- Ties the roots of a drone's four arms together round its battery bay.
- Datum: the body's centre, at the plate's own top face; the arms lie on the diagonals.
- Must stay open: a 162 mm square with 35 mm corner radii, parallel to the body's sides, through which the equipment goes in.
- Side walls: PC-ABS, inner face 93.6 mm from the centre at mid-side, bowed inward with a radius of about 164 mm.
- Arms: in each, an aluminium channel, open downward, starts 158 mm out. It is 19.7 mm wide inside there, closing by 1.6° a side, and its roof, whose inner face lies 1.2 mm below the datum at the channel's start, falls outward by 4.2°. A nylon bulkhead 164 to 168 mm out supports what lies under that roof.
- Load: full thrust pushes about 130 N along each arm's roof, on any arm alone or on all.
- Joints are glued. One per aircraft, 120 a year.

The bay's opening cuts away the middle of the roof, so the arms' roof forces have to go round it. A flat ring does that in one plane. Between opening and side wall only 12.4 mm is left at mid-side; at 1.5 mm thick that is 18.6 mm². A roof force of 130 N splits into two sides at 45°, 92 N each, or 5 MPa besides bending.

The outer edge follows the walls' inner faces with 0.15 mm to spare, so a fillet of glue can join it to all four.

Four tongues run into the arms. The roofs slope, so each tongue is set down by 4.2° on a bend 140 mm out, where the plate is 28 mm wide and free of the walls. They narrow to under 20 mm, with 0.25 mm of play in the channel, and end 182 mm out. The 24 mm inside gives some 440 mm² of glue: 0.3 MPa at 130 N. Laser-cut 5052-H32 takes the bends without cracking.

The model, in build123d:

```python
"""Centre plate. Its flat underside is z = 0, 1.5 below the datum, and the arms lie along x and y, turned by 45° from their place in the body. Ties the four spars together round the bay. Each tongue is bent down to the cap's slope and bonded under its roof, and a fillet of glue joins the edge to the four flanks"""

import math
from bisect import bisect
from functools import cache
from build123d import *

LEG = 123 * math.sqrt(2)
SEAM = 229.5
WALL = 1.6
BOND, WIDE_BOND = 0.15, 0.2  # glue lines
FLANK, FLANK_R = 98, 160  # the four concave flanks: distance from the centre, radius
SEAT, BELLY, POD_FLOOR = 253, 156, 219.5
RIM, OPENING, OPENING_R = 264, 162, 35  # the rim under the hatch
FLANK_DRAFT = 8
ARM_TOP = [(152, 251), (170, 249.7), (296, 240.4), (308, 239.5)]
ARM_BOTTOM = [(164, 211), (180, 212.2), (296, 220.5), (310, 221.5)]
SKINS = {
    "upper": dict(side=1, stand=0,
                  crown=[(0, RIM), (116, RIM), (126, RIM), (138, 252), *ARM_TOP, (316, 239.5), (326, SEAT), (332, SEAT), (400, SEAT)],
                  walls=[(0, FLANK_DRAFT, 3), (110, FLANK_DRAFT, 3), (165, 18, 6), (265, 19.5, 4.8), (300, 20, 3.2), (335, 8, 2), (400, 8, 2)]),
    "lower": dict(side=-1, stand=0,
                  crown=[(0, BELLY), (58, BELLY), (70, BELLY), (96, 166), (122, 185), (144, 205), *ARM_BOTTOM, (326, POD_FLOOR), (334, POD_FLOOR), (400, POD_FLOOR)],
                  walls=[(0, 10, 7), (110, 12, 8), (160, 20, 7), (240, 25, 5.5), (300, 25, 3.2), (340, 32, 2.2), (400, 32, 2.2)]),
    "hatch": dict(side=1, stand=2.2,
                  crown=[(0, 300), (24, 300), (68, 295), (106, 285.5), (127, 273), (141, 260), (156, 255.5), (190, 250), (400, 250)],
                  walls=[(0, FLANK_DRAFT, 8), (110, FLANK_DRAFT, 8), (165, 16, 4), (400, 16, 2)]),
}
CAP_START = 158
SPAR_W, SPAR_TAPER = 21.6, 1.6  # width over the leg; degrees by which each side closes toward the pod
SPAR_T = 0.8
CAP_T = 0.5
SPAR_GLUE = 0.1
CAP_W, CAP_PLAY = SPAR_W - 2 * (SPAR_T + SPAR_GLUE), 0.25  # the cap's width, and the play on each side of what lies in it
CENTRE_T, CENTRE_FLANK, CENTRE_BEND, CENTRE_TONGUE = 1.5, 110, (140, 14), 182  # along an arm, the plate leaves the flank, bends down to the cap's slope (with its half width there), and ends in the cap


def between(rows, x):
    """The row of a table at x."""
    k = min(max(bisect(rows, (x,)), 1), len(rows) - 1)
    a, b = rows[k - 1], rows[k]
    return [p + (q - p) * (x - a[0]) / (b[0] - a[0]) for p, q in zip(a[1:], b[1:])]


def smooth(points, degree):
    """A fair curve inside its control polygon."""
    spans = len(points) - degree
    return Edge.make_bspline(points, [0] * degree + list(range(spans + 1)) + [spans] * degree, degree)


@cache
def crown(name, grow=0.0):
    """A skin's turned profile as (radius, distance from the seam), moved outward by grow."""
    line = smooth([(r, (z - SEAM) * SKINS[name]["side"]) for r, z in SKINS[name]["crown"]], 2)
    return [tuple(line @ (k / 800) + Vector(0, 0, 1).cross(line % (k / 800)) * grow)[:2] for k in range(801)]


def crown_z(name, radius, grow=0.0):
    return between(crown(name, grow), radius)[0] * SKINS[name]["side"]


def spar_plane(name):
    """The straight floor or roof of an arm along x, less a glue line; its origin lies over the leg, and it faces into the arm."""
    near, far = (Vector(x, 0, crown_z(name, x, -WALL - WIDE_BOND)) for x in (200, 290))
    along = (far - near).normalized()
    return Plane(near + along * (LEG - near.X) / along.X, x_dir=along, z_dir=along.cross(Vector(0, -SKINS[name]["side"], 0)))


def spar_half(along, width=SPAR_W):
    """Half the width of a channel, at a distance from the leg."""
    return width / 2 - along * math.tan(math.radians(SPAR_TAPER))


def box_z(name, x):
    """Height of the glue line on the inside of the spar's floor or of the cap's roof, at x along the arm."""
    face = spar_plane(name).offset({"lower": SPAR_T, "upper": CAP_T}[name] + SPAR_GLUE)
    return SEAM + face.origin.Z + (x - face.origin.X) * face.x_dir.Z / face.x_dir.X


def box_half(x):
    """Half the width of what lies inside the cap, at x along the arm."""
    return spar_half(x - LEG, CAP_W) - CAP_T - CAP_PLAY


CENTRE_TOP = box_z("upper", CENTRE_BEND[0])


def centre_plate_plan():
    """With the arms along x and y; its edge follows the inside of the four flanks."""
    draft = math.radians(FLANK_DRAFT)
    radius, centre = FLANK_R + (WALL + BOND) / math.cos(draft) + (CENTRE_TOP - SEAM) * math.tan(draft), (FLANK + FLANK_R) / math.sqrt(2)
    side = [(CENTRE_FLANK, centre - math.sqrt(radius**2 - (centre - CENTRE_FLANK) ** 2)), CENTRE_BEND, *((x, box_half(x)) for x in (CAP_START - 2, CENTRE_TONGUE))]
    with BuildLine() as quarter:
        tongue = Polyline(*((x, -y) for x, y in side), *side[::-1])
        RadiusArc(tongue @ 1, side[0][::-1], radius)
    with BuildSketch() as sketch:
        make_face([edge.rotate(Axis.Z, 90 * k) for k in range(4) for edge in quarter.edges()])
        RectangleRounded(OPENING, OPENING, OPENING_R, rotation=45, mode=Mode.SUBTRACT)
    return sketch.sketch


bend, end = CENTRE_BEND[0], CENTRE_TONGUE + 1
top = [(0, CENTRE_T), (bend, CENTRE_T), (end, CENTRE_T + box_z("upper", end) - CENTRE_TOP)]
with BuildPart() as quarter:
    with BuildSketch(Plane.XZ) as side:
        Polygon(*((x, z - CENTRE_T) for x, z in top), *top[::-1], align=None)
        for vertex, radius in zip(side.vertices().filter_by(lambda v: abs(v.X - bend) < 0.1).sort_by(Axis.Y), (CENTRE_T, 2 * CENTRE_T)):
            fillet(side.vertices().sort_by_distance(vertex)[0], radius)
    extrude(amount=FLANK, both=True)
with BuildPart() as part:
    with PolarLocations(0, 4):
        add(quarter.part)
    extrude(centre_plate_plan(), amount=4 * CENTRE_T, both=True, mode=Mode.INTERSECT)

result = part.part
```
